- The outer front and floor of a cold store above a food worktop.
- Datum: the middle of its width, at the outer faces of front and floor; y to the rear.
- Side sheets stand at ±596.5. The store is 480 deep and 727 high. Inside lie 40 mm insulating panels.
- A wall meets the floor from below at y = 320; nothing else supports its front edge between the sides.
- Six rubber outlets, 76.4 × 156.4, pass the floor at x = ±92.5, ±277.5 and ±462.5, y = 167.
- Also through the floor: a 40 sleeve at (370, 390), two 12 nozzles at (−545, 60) and (−527, 60), and a 16 drain at (520, 355).
- Load: about 650 N of liner, food and cooler on the floor.
- Food falls past it; condensation and washing.
- 40 a year.

The floor's front edge is unsupported over 1,193 mm. If front and floor are one folded sheet, the 727 high front becomes a deep web that holds that edge up, and no seam lies over the food. So the shell is a single L with one bend.

1 mm of 304 is enough, since the insulating panels stiffen it and the load rests on the wall behind and the front web. The flat blank, about 1,207 × 1,193, comes out of a 1,250 wide sheet.

All openings are laser-cut before folding. The six outlet holes match the rubber outlets, with 2 mm corner radii, and leave 109 of floor between them. The nearest edge is the nozzles', 54 from the front, so no hole distorts in the bend. The drain hole has 0.2 of play.

The model, in FreeCAD:

```python
"""Cold shell. The brief's datum lies at (0, 1010, 1603) here; z points up."""

import math

import FreeCAD as App
import Part
from FreeCAD import Vector

WIDTH = 1300
SKIN = 1.5
STAND_OFF = 8
TUBE = 40
TUBE_WALL = 2
FRAME_X = WIDTH / 2 - SKIN - STAND_OFF
ROOM_X = FRAME_X - TUBE
FIT = 3
LINING_X = ROOM_X - FIT
COLD_FRONT = 1010
COLD_LOW, COLD_HIGH, COLD_REAR, FOAM, COLD_SHEET = 1603, 2330, 1490, 40, 1
OUTLETS = [185 * (k - 2.5) for k in range(6)]
HOPPER_Y = 1177
COLLAR = (80, 160)
DRESSING_WAYS = [(-545, 1070), (-527, 1070)]
DRESSING_WAY = 12


def bores(points, diameter, low, high):
    """Cutters for round holes along z."""
    return [Part.makeCylinder(diameter / 2, high - low, Vector(x, y, low)) for x, y in points]


def panel(x0, x1, y0, y1, low, high, radius):
    """A block between limits, with rounded upright edges."""
    block = Part.makeBox(x1 - x0, y1 - y0, high - low, Vector(x0, y0, low))
    return block.makeFillet(radius, [e for e in block.Edges if e.BoundBox.ZLength > 1])


def folded(front, rear, low, high, thickness, half):
    """Sheet folded once, from an upright front to a flat floor, and centred on x = 0."""
    def at(y, z):
        return Vector(-half, y, z)

    inner, outer = thickness, 2 * thickness
    y, z = front + outer, low + outer  # centre of the bend
    c = math.sqrt(0.5)
    profile = Part.Wire([
        Part.LineSegment(at(front, high), at(front, z)).toShape(),
        Part.Arc(at(front, z), at(y - outer * c, z - outer * c), at(y, low)).toShape(),
        Part.LineSegment(at(y, low), at(rear, low)).toShape(),
        Part.LineSegment(at(rear, low), at(rear, low + thickness)).toShape(),
        Part.LineSegment(at(rear, low + thickness), at(y, low + thickness)).toShape(),
        Part.Arc(at(y, low + thickness), at(y - inner * c, z - inner * c), at(front + thickness, z)).toShape(),
        Part.LineSegment(at(front + thickness, z), at(front + thickness, high)).toShape(),
        Part.LineSegment(at(front + thickness, high), at(front, high)).toShape(),
    ])
    return Part.Face(profile).extrude(Vector(2 * half, 0, 0))


DRAIN = 16.2
COLD_DRAIN = (520, 1365)
COLD_X = LINING_X - COLD_SHEET
INNER_ZS = (COLD_LOW + COLD_SHEET + FOAM, COLD_HIGH - FOAM)
HOPPER_FOOT = INNER_ZS[0] + COLD_SHEET
COLD_WAY = (370, 1400)  # a sleeve for the leads and refrigerant pipes, sealed with putty
BOOT = (COLLAR[0] - 2 * TUBE_WALL, COLLAR[1] - 2 * TUBE_WALL)


def outlet_cuts(outlet=BOOT, radius=TUBE_WALL):
    (wide, long), low, high = outlet, COLD_LOW - 1, HOPPER_FOOT + 1
    dx, dy = wide / 2 + 0.2, long / 2 + 0.2
    outlets = [panel(x - dx, x + dx, HOPPER_Y - dy, HOPPER_Y + dy, low, high, radius) for x in OUTLETS]
    return outlets + bores([COLD_WAY], 40, low, high) + bores(DRESSING_WAYS, DRESSING_WAY, low, high) + bores([COLD_DRAIN], DRAIN, low, high)


def cold_sheet(half, front, rear, low, high):
    return folded(front, rear, low, high, COLD_SHEET, half).cut(outlet_cuts())


result = cold_sheet(COLD_X, COLD_FRONT, COLD_REAR, COLD_LOW, COLD_HIGH)
Part.show(result)
```
